An interlocked door must open in an emergency, but only with a tool. This stud passes through the door and turns a release arm behind it.
- Door and a hook plate behind it: 1.52 + 1.9 mm of steel, with a common 6.8 mm round hole.
- Release arm: 2.28 mm steel, directly behind the hook plate. Its hole can be cut to suit. It must turn with the stud without slip and stay on for good.
- Movement: 19 degrees and back by a spring, without binding on the sheets.
- Torque: 0.45 N·m at full turn, from a flat screwdriver outside the door.
- The stud must cover the hole from outside and cannot be pulled out.
- Surroundings: dry indoor air, handled rarely.
- We build 3,000 doors a year with one stud each.

The stud is cold headed from soft C10C wire: the steps need no turning, and the tail can be peened over the arm. It is zinc plated.

A 6.5 mm shank turns in the 6.8 mm hole. It is 3.92 mm long against 3.42 mm of sheet, so peening pulls the arm against the shank's shoulder and leaves 0.5 mm for free turning.

The tail is a 4.5 mm square, 6.4 mm across its corners, so it passes through the round hole. It leaves a step of 1 mm at each flat for the arm to sit on. The square carries the torque by its shape: 450 N·mm / (0.208 x 4.5³) = 24 MPa. Peening spreads its end to 7 mm.

The head is 11 mm across and covers the hole by 2.1 mm all round. It is round, with a slot 1.4 mm wide and 2 mm deep as the only drive.

The part in CadQuery (millimetres):

```python
"""Defeater stud."""

import cadquery as cq

GA13 = 2.28
GA14 = 1.9
GA16 = 1.52
HEAD_D, HEAD_H, HEAD_EDGE, SLOT_W, SLOT_DEPTH = 11, 5, 1, 1.4, 2
STUD_D = 6.5
STUD_SQUARE = 4.5
DEFEAT_SHOULDER = GA16 + GA14 + 0.5


def slotted_head():
    return (
        cq.Workplane("XY")
        .circle(HEAD_D / 2)
        .extrude(HEAD_H)
        .faces(">Z")
        .edges()
        .fillet(HEAD_EDGE)
        .faces(">Z")
        .workplane(origin=(0, 0, HEAD_H))
        .rect(2 * HEAD_D, SLOT_W)
        .cutBlind(-SLOT_DEPTH)
    )


d = STUD_D
shoulder = DEFEAT_SHOULDER

stud = (
    cq.Workplane("XY")
    .circle(d / 2)
    .extrude(-shoulder)
    .union(
        cq.Workplane("XY")
        .workplane(offset=-shoulder)
        .rect(STUD_SQUARE, STUD_SQUARE)
        .extrude(-GA13)
    )
    .union(
        cq.Workplane("XY")
        .workplane(offset=-shoulder - GA13)
        .circle(3.5)
        .extrude(-1)  # peened end
    )
)

result = slotted_head().union(stud)
```
